- Job: one of two feet that hold a control cabinet 92 mm above the deck of a travelling carriage.
- Datum: the first of two M8 threads in the deck. The second lies 280 mm behind it.
- The cabinet's floor, 3 mm sheet, has two 6.6 mm holes for each foot. They lie 30 mm to the right of the datum, one 30 mm in front of it and one 270 mm behind.
- The foot is fixed to the deck first. The cabinet is lowered onto it, and can be reached only from inside.
- Cabinet: 85 kg and 431 mm deep. A hard stop pushes each foot sideways with 400 N.
- Quantity: 600 a year.

One folded channel gives both seats: 4 mm S235, laser cut and bent twice, 92 mm high and 412 mm long, which stays within the cabinet's depth.

The two flanges point the same way but differ in length. The lower one reaches 66 mm from the web's middle and the upper one 36 mm. The deck screws stand at 52 mm, so a key comes straight down past the upper flange.

Nobody can hold a nut under the cabinet's floor, so the upper flange is tapped M6. Its 4 mm give four turns of thread.

Sideways, the web bends as a wide strip: 400 × 92 = 37 N m on 412 × 4² / 6 = 1,100 mm³, or 34 MPa even if the top were free to tilt. Bends have an inner radius of 6 mm.

CAD program (CadQuery, mm):

```python
"""Cabinet skid. x runs to the right from the web's middle, y to the back and z up; the datum, the first M8 thread in the deck's top, lies at (-52, -275.5, 512)."""

import cadquery as cq

CLEAR = {8: 9}  # ISO 273, medium

PLATE_Z = 502
DECK_T = 10
DECK_Z = PLATE_Z + DECK_T
CABINET_Y = (-351, 80)
CABINET_Z = 604
CABINET_MIDDLE_Y = sum(CABINET_Y) / 2
SKID_Y, SKID_FLANGES, SKID_T = (-342, 70), (66, 36), 4
DECK_SKIDS = [(-52, CABINET_MIDDLE_Y + y) for y in (-140, 140)]
SKID_FLOOR = [(-22, CABINET_MIDDLE_Y - 20 + y) for y in (-150, 150)]

SKID = [
    (-SKID_FLANGES[0], DECK_Z),
    (SKID_T / 2, DECK_Z),
    (SKID_T / 2, CABINET_Z),
    (-SKID_FLANGES[1], CABINET_Z),
    (-SKID_FLANGES[1], CABINET_Z - SKID_T),
    (-SKID_T / 2, CABINET_Z - SKID_T),
    (-SKID_T / 2, DECK_Z + SKID_T),
    (-SKID_FLANGES[0], DECK_Z + SKID_T),
]

# A folded sheet with bends of inner radius 1.5 t
skid = (
    cq.Workplane("XZ", origin=(0, SKID_Y[1], 0))
    .polyline(SKID)
    .close()
    .extrude(SKID_Y[1] - SKID_Y[0])
    .edges("|Y").edges(">>X[-2]").fillet(1.5 * SKID_T)
    .edges("|Y").edges(">X").fillet(2.5 * SKID_T)
)

# Clearance for the M8 screws in the deck
skid = (
    skid.copyWorkplane(cq.Workplane("XY", origin=(0, 0, DECK_Z + SKID_T)))
    .pushPoints(DECK_SKIDS)
    .hole(CLEAR[8], SKID_T)
)

# M6 threads for the cabinet's floor. Threads stand at their major diameter
skid = (
    skid.copyWorkplane(cq.Workplane("XY", origin=(0, 0, CABINET_Z)))
    .pushPoints(SKID_FLOOR)
    .hole(6, SKID_T)
)

result = skid
```
